- Holds a drone's plug-in arm down in its socket; a thumb from above draws it back. Two a drone, 60,000 a year.
- Datum: x from the latch's mid-plane, y back from the plug's rear face, z from the socket's floor.
- The plug has a slot 4.4 wide. Its sill is at z = 4.5 on the rear face and rises inward at 8°.
- The socket's rear wall (y 0 to 2.7) has an opening 4.3 wide, closed above z = 7.7.
- On the floor stands a pin, 3.4 thick and 3 high, at y = 11.6, topped by a 5 mm washer.
- A spring of 3.6 mm diameter, axis at z = 1.9, rests on the frame at y = 24.5. At 6.5 mm long it pushes with 2.3 N.
- A wall stands 3.6 mm beside the mid-plane. It and the socket's rear wall meet the floor in a radius of 0.75 mm.
- Lift: up to 11 N; guide ribs in the socket take the arm's bending. No play allowed in flight.

A square bolt would need clearance, and the arm would rattle by that much. The sill already slopes, so I give the nose the same 8° underside: the spring slides it forward until it wedges the plug down. Acetal suits this. With friction of about 0.2, its friction angle is 11°, more than the slope, so the 11 N of lift can't push the latch back. The nose is 4 mm wide and 3.2 mm high, which leaves under 1 N/mm² of shear. The wedge needs some way in reserve: the moulded heights of sill, opening and nose can together be 0.1 mm out, which takes 0.7 mm of slide (0.1 / tan 8°). If the latch met the socket's wall after 0.5 mm, it would take up only 0.07 mm, and the arm could rattle. So its front face stands 1.2 mm behind the wall, and the slot round the pin gives it that room: it takes up 0.17 mm (1.2 × tan 8°). With the heights 0.1 mm out the other way, the nose still bites 1.1 mm. This leaves the tab 2.9 mm thick. With the arm out, the spring holds the latch 1.2 mm further in, where the plug would come to stand on the nose; so the thumb also draws it back to put the arm in.

The nose bears up against the closed top of the wall's opening, so it can't be dropped in from above. The slot round the pin is therefore 9.6 mm long: the latch is set down 4.7 mm too far back, then slid forward. The washer afterwards keeps it down and ends its travel at 2.3 mm, enough to free the 1.8 mm bite. I put a second washer of the same size on the first. The slot runs 3.2 mm high under the tab, so one washer, 0.3 mm thick, would catch the tab by only 0.1 mm; if it slipped past, the latch would stop at 3.1 mm, with its nose still in the wall. Two make the catch 0.4 mm.

An upright tab with a small groove gives the thumb its hold, and a short peg at the rear centres the spring. It moulds in one piece.

The part in CadQuery (millimetres):

```python
"""Latch. Wedges a module's plug down; the thumb draws it back by its tab. It is held down by its nose, in the socket's wall, and by two washers on the frame's pin.

Here the plug's rear face lies at y = 18.5, and the socket's floor at z = 54.5.
"""

import math
import cadquery as cq

GAP = 0.1  # at seams
WALL = 1.5
COVE = WALL / 2
DECK_Z = 53
FLOOR_Z = DECK_Z + WALL
ROOT_Z = 59
PLUG_REAR = 18.5
SOCKET_WALL = 2.7
LATCH_W = 6.6
LATCH_REAR = 36.5
LATCH_TRAVEL = 2.3
LATCH_BITE = 1.8
LATCH_NOSE_W = 4
LATCH_SPARE, LATCH_WEDGE, LATCH_NOSE_H, LATCH_TOP = 1.2, 8, 3.2, 73  # the nose wedges on the plug's sill before the latch meets its own stop
LATCH_SPRING_D = 3.6
SPRING_SEAT = 1.5
LATCH_T, LATCH_TAB_T, LATCH_PIN_D, LATCH_PIN_H, WASHER = 2.8, 2.9, 3.4, 3, (5, 2.2, 0.3)
LATCH_FACE = PLUG_REAR + SOCKET_WALL + LATCH_SPARE
LATCH_PIN_Y = LATCH_FACE + LATCH_TAB_T + LATCH_TRAVEL + WASHER[0] / 2  # the two washers, one on the other, end its travel
LATCH_ENTRY = LATCH_BITE + SOCKET_WALL + 2 * GAP  # it is set down so far back, and slid into its gate


def tan(degrees):
    return math.tan(math.radians(degrees))


def across(profile, half):
    """A side view (y, z) drawn through the whole body."""
    return cq.Workplane("YZ").polyline(profile).close().extrude(half, both=True)


def sill(y):
    """Height of the slope on which the latch's nose holds the plug down."""
    return ROOT_Z + (PLUG_REAR - y) * tan(LATCH_WEDGE)


def latch_slot():
    half = LATCH_PIN_D / 2 + 0.15
    return (
        cq.Workplane("XY", origin=(0, LATCH_PIN_Y - half - LATCH_ENTRY, FLOOR_Z - 1))
        .box(2 * half, 2 * half + LATCH_ENTRY + LATCH_SPARE, LATCH_PIN_H + 1.2, centered=(True, False, False))
        .edges("|Z")
        .fillet(half - 0.05)
    )


face, low, axis = LATCH_FACE, FLOOR_Z + 0.05, FLOOR_Z + LATCH_SPRING_D / 2 + GAP
half, tip, top = LATCH_W / 2, PLUG_REAR - LATCH_BITE, ROOT_Z + LATCH_NOSE_H

body = (
    cq.Workplane("XY", origin=(0, face, low))
    .box(LATCH_W, LATCH_REAR - face, LATCH_T, centered=(True, False, False))
    .faces("<Z")
    .edges()
    .fillet(FLOOR_Z + COVE - low)  # clears the frame's round corners
)

tab_w, tab_h = LATCH_W - 2 * GAP, LATCH_TOP - low - 1
draft = tab_h * tan(0.6)
tab = (
    cq.Workplane("XY", origin=(0, face + LATCH_TAB_T / 2, low + 1))
    .rect(tab_w, LATCH_TAB_T)
    .workplane(offset=tab_h)
    .rect(tab_w - 2 * draft, LATCH_TAB_T - 2 * draft)
    .loft(ruled=True)
)
grip = across([(face + 0.95, LATCH_TOP + 0.1), (face + 1.45, LATCH_TOP - 0.6), (face + 1.95, LATCH_TOP + 0.1)], half)  # grip for the thumb

nose = across(
    [(face + 1, ROOT_Z), (PLUG_REAR, ROOT_Z), (tip, sill(tip)), (tip, ROOT_Z + 0.8), (PLUG_REAR + 0.1, top), (face + 1, top)],
    LATCH_NOSE_W / 2,
)

spring_wall = cq.Workplane("XY", origin=(0, LATCH_REAR - 1.2, low + 1)).box(3.6, 1.2, 2.9, centered=(True, False, False))
spring_peg = cq.Workplane("XZ", origin=(0, LATCH_REAR - 0.5, axis)).circle(2.4 / 2).extrude(-(SPRING_SEAT + 0.5))

result = (
    body.union(tab)
    .cut(grip)
    .union(nose)
    .union(spring_wall)
    .union(spring_peg)
    .cut(latch_slot())
)
```
